Two of these, side by side, connect a sweeping unit to the actuator that raises it. Each stands on a 30 mm square tube with 3 mm corner radii. From the middle of the tube's top face, the 12 mm actuator pin sits 65 mm forward and 85 mm up while the unit hangs. Once the unit rides on its own wheels, the pin must be free to travel 80 mm from there, backwards and down at 45 degrees, so that the unit follows the ground. The pair shares a pull of up to 2 kN, directed forwards and between 33 and 50 degrees upwards. Grit and salty spray reach the joint. The yearly need is 40.

The free travel becomes a slot in a flat plate: no extra moving piece, and grit can fall out. I cut it by laser from 6 mm 304, 12.2 mm wide and about 80 mm long between end centres, at 45 degrees. At the upper end, where the pin hangs, 11.9 mm of plate remain round it. Bearing pressure is 1,000 N / (12 x 6 mm), or 14 MPa.

The foot is 24 mm wide, the flat of the tube between its rounded corners, so the weld lies on a flat face. With the pull at its flattest, its line passes 37 mm from the foot's middle. That makes 37 N·m on 576 mm³, or 64 MPa, well below the yield of 304. The plate is flat and has no hand, so both lugs are the same.

The model, in CadQuery:

```python
"""Lift lug. x is forward and z is up; the middle of the tube's top face is at x = 205, z = 250."""

import cadquery as cq

CLEVIS_WALL = 6
PIN_HOLE = 12.2
CROSS_TUBE = 30
LIFT_TUBE = (205, 235)
LIFT_TUBE_TOP = LIFT_TUBE[1] + CROSS_TUBE / 2
LIFT_FOOT = cq.Vector(0, 270, 335)
FLOAT = 80
FLOAT_WAY = cq.Vector(0, -1, -1).normalized()
Z = cq.Vector(0, 0, 1)


def span(size, middle=0):
    return middle - size / 2, middle + size / 2


def plate(points, t):
    """A flat piece in x and z, with its thickness shared about y = 0, so that it serves either hand."""
    return cq.Workplane("XZ").polyline(points).close().extrude(t / 2, both=True)


pin, down = cq.Vector(LIFT_FOOT.y, LIFT_FOOT.z, 0), cq.Vector(FLOAT_WAY.y, FLOAT_WAY.z, 0)
back, front = span(CROSS_TUBE - 6, LIFT_TUBE[0])
nose = [(pin - down * up + Z.cross(down) * across).toTuple()[:2] for up, across in ((8, 18), (18, 8), (18, -8), (8, -18), (-FLOAT - 10, -18))]

middle = pin + down * (FLOAT / 2)
slot = (
    cq.Workplane("XZ")
    .pushPoints([(middle.x, middle.y)])
    .slot2D(FLOAT - 0.2 + PIN_HOLE, PIN_HOLE, 45)
    .extrude(20, both=True)
)

result = plate([(back, LIFT_TUBE_TOP), (front, LIFT_TUBE_TOP), *nose], CLEVIS_WALL).cut(slot)
```
